Each end of a short linear guide on an exoskeleton's thigh needs an end stop, which makes twenty a year. From the struck face, on the lever's centre line: the lever is 16 mm wide and 6 mm thick, with two M3 threads 5 mm behind that face and 4.5 mm to each side; the 9 mm wide rail ends 0.25 mm in front of it. The moving bracket arrives with its carriage recessed, so it can only be caught more than 10.25 mm to each side of the centre, from 1 mm above the lever's face upward, and it may push with 393 N. At the guide's lower end, the sleeve of the air muscle that moves the bracket passes 8 mm above the lever's face.

The bracket can only be caught outside its carriage, and the lever is narrower than that. So the stop is a bar laid across the lever: 30 mm long, 10 mm wide and 6 mm thick, with 7 mm standing out on each side.

Each end takes about 196 N, some 8 mm beyond its screw. That bends the 10 mm deep section to little more than 20 MPa, even at the countersink, so 7075-T6 has ample margin. Each M3 screw would see 39 MPa in shear if friction gave nothing.

The heads are countersunk, and nothing stands above the bar. The corners have a 1 mm radius. The bar is symmetrical, so one milled piece serves both ends of the rail and both legs.

CAD program (CadQuery, mm):

```python
"""Slide stop, about the middle of its outer face: x along the lever, y across it, z away from it.

The lever's face is at z = -6. The struck face is at x = 5 or x = -5, since the bar is symmetrical.
"""

import cadquery as cq

CLEAR = {2: 2.4, 2.5: 2.9, 3: 3.4, 4: 4.5, 5: 5.5}
SUNK_HEAD = 2.24  # ISO 10642, times the thread
STOP_BAR, STOP_SCREWS = (10, 30, 6), [(0, -4.5), (0, 4.5)]  # across the lever at each end of the rail

stop = (
    cq.Workplane("XY")
    .rect(STOP_BAR[0], STOP_BAR[1])
    .extrude(-STOP_BAR[2])
    .edges("|Z")
    .fillet(1)
    .faces(">Z")
    .workplane(origin=(0, 0, 0))
    .pushPoints(STOP_SCREWS)
    .cskHole(CLEAR[3], SUNK_HEAD * 3, 90)
)

result = stop
```
